Under each motor of a quadcopter, a cover closes the motor mount, grips the arm with it and cools the speed controller. Datum: motor axis, x outward along the arm, joint face z = 0, mm.

- Mount above: 39 wide, nose radius 19.5, body back to x -51.5. M2.5 threads, 6 deep, at (-44.5, ±11.2) and (16.2, 0). Ears 3.5 thick with 2.9 holes at (-70.5, ±11.8).
- Arm: 16 mm tube along x, ending at x -42. The mount holds its upper half back to x -78.
- Motor thrust: 36 N upward.
- Controller: 44 x 30, centred on x -13.5, flat heat spreader downward, 9.5 high with its capacitor, which may reach the joint face.
- Open air below; dew must drain.
- 800 a year; weight matters.

Heat has to leave through the floor, so the cover is milled from 6061, which conducts well and is stiff enough to clamp the tube.

The room is 10 mm deep: 9.5 mm for the controller and 0.5 mm for a thermal pad. The side walls are 1.3 mm. Outside, five grooves 5 mm wide and 1.5 mm deep leave thin fins along the arm. They add about half as much again to the surface over the controller and leave a 1.2 mm floor.

From x -34 inward the joint face is cut back by 0.6 mm. Without that gap the two halves would meet before they squeezed the tube. Ears 4.4 mm thick are tapped M2.5 for the clamp screws from above.

Shoulders and nose end 5 mm below the joint plane. That saves metal and lets M2.5 × 10 screws reach 5 mm into the mount's 6 mm threads. Two 2 mm holes beside the fins drain the room.

The model, in CadQuery:

```python
"""Mount cover. Drawn with its fins up. It closes the clamp and cools the speed controller"""

import cadquery as cq

CLEAR = {2.5: 2.9, 3: 3.4}
TUBE_D = 16
BARREL_D = 19
MOUNT_HALF, MOUNT_WAIST, MOUNT_SHOULDER, SHOULDER_HALF, SHOULDER_R = 19.5, -26, -51.5, 17, 10
NECK_END, TUBE_END, BAY_START, BAY_END, MOUNT_WALL = -78, -42, -38, 12, 1.3
COVER_ROOM, COVER_FLOOR, COVER_EAR_T, CLAMP_GAP, CLAMP_END = 10, 1.2, 5, 0.6, -34
EAR_AT = (-70.5, 11.8)
EAR_W = 6
COVER_SCREWS = [(-44.5, -11.2), (-44.5, 11.2), (16.2, 0)]
DRAIN_Y = 16.4
DRAIN_D = 2
FIN_GROOVES, FIN_PITCH, FIN_GROOVE_W, FIN_DEEP = 5, 6, 5, 1.5
COVER_DEEP = COVER_ROOM + COVER_FLOOR + FIN_DEEP
ESC_AT = -13.5
ESC_L = 44
LOW = (True, True, False)


def mount_plan():
    return (
        cq.Workplane("XY")
        .moveTo(0, MOUNT_HALF)
        .lineTo(MOUNT_WAIST, MOUNT_HALF)
        .lineTo(MOUNT_SHOULDER, SHOULDER_HALF)
        .lineTo(MOUNT_SHOULDER, -SHOULDER_HALF)
        .lineTo(MOUNT_WAIST, -MOUNT_HALF)
        .lineTo(0, -MOUNT_HALF)
        .threePointArc((MOUNT_HALF, 0), (0, MOUNT_HALF))
        .close()
    )


def mount_room(height, end=BAY_END):
    bay = cq.Workplane("XY", origin=((BAY_START + end) / 2, 0, 0)).box(
        end - BAY_START, 3 * MOUNT_HALF, height, centered=LOW
    )
    return (
        mount_plan()
        .offset2D(-MOUNT_WALL)
        .extrude(height)
        .intersect(bay)
        .edges("|Z and (<X or >X)")
        .fillet(3.2)
    )


def mount_half(height, room, ear, ends):
    """What mount and cover share, above their joint face: body, neck, ears, the tube's seat and the controller's room. ends: the height of shoulders and nose."""
    body = mount_plan().extrude(height).edges("|Z and <X").fillet(SHOULDER_R)
    if ends < height:
        body = body.cut(
            cq.Workplane("XY", origin=(0, 0, ends))
            .pushPoints([(BAY_START - MOUNT_WALL - 30, 0), (BAY_END + MOUNT_WALL + 30, 0)])
            .box(60, 60, height, centered=LOW)
        )
    neck = (
        cq.Workplane("YZ", origin=(NECK_END, 0, 0))
        .moveTo(-BARREL_D / 2, 0)
        .threePointArc((0, BARREL_D / 2), (BARREL_D / 2, 0))
        .close()
        .extrude(BAY_START - MOUNT_WALL - NECK_END)
    )
    ears = (
        cq.Workplane("XY")
        .center(EAR_AT[0], 0)
        .slot2D(2 * EAR_AT[1] + EAR_W, EAR_W, 90)
        .extrude(ear)
    )
    r = TUBE_D / 2
    tube = (
        cq.Workplane("XY", origin=(TUBE_END, 0, 0))
        .moveTo(-50, 0)
        .lineTo(-50, r)
        .lineTo(0, r)
        .radiusArc((r, 0), r)
        .close()
        .revolve(360, (0, 0, 0), (1, 0, 0))
    )
    return body.union(neck).union(ears).cut(tube).cut(mount_room(room))


def holes(points, diameter):
    return cq.Workplane("XY").pushPoints(points).circle(diameter / 2).extrude(COVER_DEEP)


clamp_gap = cq.Workplane("XY", origin=(CLAMP_END - 30, 0, 0)).box(60, 60, CLAMP_GAP, centered=LOW)
grooves = (
    cq.Workplane("XY", origin=(ESC_AT, 0, COVER_DEEP))
    .rarray(1, FIN_PITCH, 1, FIN_GROOVES)
    .slot2D(ESC_L, FIN_GROOVE_W)
    .extrude(-FIN_DEEP)
)

result = (
    mount_half(COVER_DEEP, COVER_ROOM, COVER_EAR_T, COVER_EAR_T)
    .cut(clamp_gap)
    .cut(grooves)
    .cut(holes([EAR_AT, (EAR_AT[0], -EAR_AT[1])], 2.5))
    .cut(holes(COVER_SCREWS, CLEAR[2.5]))
    .cut(holes([(ESC_AT, -DRAIN_Y), (ESC_AT, DRAIN_Y)], DRAIN_D))
)
```
